Please design the upper sheet of an air bag that curls a finger in a therapy glove. Measure from the knuckle, forward positive. The bag runs from -27 to 95 mm and lies on a flat strip 25 mm wide. The joints at 0, 45 and 70 mm curl by 40°, 85° and 35°.

Thread ties 2.5 mm wide cross under the bag at -8.5, 25.5, 59.5 and 76.5 mm, and the bag must rise clear of them. The lower sheet will be formed to match your edge and joined to it.

Air enters behind the knuckle through a port with a flat 10 mm flange and a 2.5 mm bore. Pressure is 1.5 bar, with proof at 3 bar, and must turn each joint with 81 N·mm. The shop cuts and sews, and has a laser but no moulding press. We need 100 a year.

The bag has to grow longer as the finger curls, and airtight cloth doesn't stretch, so the spare length goes into pleats. I use nylon coated with TPU on both faces, 0.4 mm thick, heat-set over a comb as one strip, so that no seam crosses a joint.

A 17 mm pitch puts a ridge over every tie. That makes six ridges, one of them behind the knuckle. The edges rise 10.5 mm at a ridge and come down flat in a trough, while the middle stays 6 mm high there, to leave a way for the air.

The sheet is 24 mm wide with a 3 mm weld margin all round. Under pressure a trough swells to about 130 mm², centred 6.8 mm above the strip: 0.15 × 130 × 6.8 = 133 N·mm, against the 81 needed.

The port's seat is a flat on the root ridge's rear slope, at -15 mm and tilted 30°, with a hole 5 mm across and, as it is cut upright, 5.8 mm along the slope. The sheet blends out from it over 3 mm.

The model, in CadQuery:

```python
"""Long top sheet.

X runs forward from the knuckle. z = 0 is the underside of the backing, a knit band under the strip; the strip's top is at z = 2.8.
"""

import math
import cadquery as cq

PITCH = 17  # from ridge to ridge
TIP_TAB = 10  # from the last trough to the tip
SHEET = 0.4  # nylon cloth, coated with TPU on both faces
BACKING_T = 1
RIM_T = 1
RIM_LEVEL = BACKING_T + SHEET
OPENER_TOP = RIM_LEVEL + RIM_T + SHEET
BAG_W, SEAM_W = 24, 3  # the bending bag, and the weld all round it
BAG_LEVEL = OPENER_TOP + SHEET  # the inside of its bottom sheet in a trough
FOLD_SHARP, FOLD_STEEP = 0.35, 0.25  # how much sharper the crests and steeper the flanks are than those of a plain wave
PORT_D = 10
PORT_HOLE = 5
PORT_BLEND = 3  # the sheet runs out from the port's flat seat over this width
RIDGE, TROUGH, CREST, TAB = 10.5, 6, 11.3, 3
RUN, FULL, CRISP = 4, 2.6, 4
ROOT, RIDGES = 27, 5
PORT_AT, PORT_SEAT, PORT_TILT = -15, 6.5, 30
LAST = RIDGES * PITCH
TIP = LAST + TIP_TAB


def ease(t):
    t = min(max(t, 0), 1)
    return t * t * (3 - 2 * t)


def mix(a, b, t):
    return a + (b - a) * t


def steps(start, end, step):
    count = round((end - start) / step)
    return [mix(start, end, k / count) for k in range(count + 1)]


def lifted(face, by):
    """The face that stands off a face(u, v) along its normal."""

    def point(u, v, nudge=0.001):
        normal = (face(u + nudge, v) - face(u - nudge, v)).cross(face(u, v + nudge) - face(u, v - nudge))
        return face(u, v) + normal.normalized() * by

    return point


def layer(low, high, along, bands):
    """The solid between two faces, lofted through its lengthwise sections, band by band so that seams stay crisp."""

    def strands(v):
        return [cq.Edge.makeSpline([face(u, v) for u in along], parameters=along) for face in (low, high)]

    def section(under, over):
        return cq.Wire.assembleEdges(
            [
                under,
                cq.Edge.makeLine(under.endPoint(), over.endPoint()),
                over,
                cq.Edge.makeLine(over.startPoint(), under.startPoint()),
            ]
        )

    skins = []
    for across in bands:
        band = cq.Solid.makeLoft([section(*strands(v)) for v in across])
        # leave out the end caps, which would lie inside the sheet
        skins += [skin for skin in band.Faces() if skin.BoundingBox().ylen > SEAM_W / 2]
    rims = [cq.Face.makeRuledSurface(*strands(v)) for v in (bands[0][0], bands[-1][-1])]
    return cq.Solid.makeSolid(cq.Shell.makeShell(skins + rims))


def bag_point(s, y):
    """The air side of the bag's top sheet, s along it and y across."""
    turn = 2 * math.pi * min(max(s, -PITCH), LAST) / PITCH
    rise = math.sin(turn / 2) ** 2
    shut = ease((s + ROOT - SEAM_W) / RUN) * ease((TIP - SEAM_W - s) / RUN)
    shift = PITCH / (2 * math.pi) * (FOLD_SHARP * math.sin(turn) + FOLD_STEEP * math.sin(2 * turn) / 2)
    side = min(abs(y) / (BAG_W / 2 - SEAM_W), 1)
    dome, pillow = (1 - side**FULL) ** 2, (1 - side**4) ** 2
    tube = mix(TROUGH * dome, TAB * pillow, ease((s - LAST) / (PITCH / 2) + 1))
    height = (mix(RIDGE * rise, CREST * rise, dome) ** CRISP + (tube * shut * (1 - rise)) ** CRISP) ** (1 / CRISP)
    x = s + shift
    flat = 1 - ease((math.hypot(x - PORT_AT, y) - PORT_D / 2) / PORT_BLEND)
    height = mix(height, PORT_SEAT + (x - PORT_AT) * math.tan(math.radians(PORT_TILT)), flat)
    return cq.Vector(x, y, BAG_LEVEL + height)


edge, weld = BAG_W / 2, BAG_W / 2 - SEAM_W
sheet = layer(
    bag_point,
    lifted(bag_point, SHEET),
    steps(-ROOT, TIP, 1),
    [[-edge, -weld], steps(-weld, weld, 0.75), [weld, edge]],
)
port = cq.Workplane("XY", origin=(PORT_AT, 0, 0)).circle(PORT_HOLE / 2).extrude(2 * PITCH)

result = cq.Workplane(obj=sheet).cut(port)
```
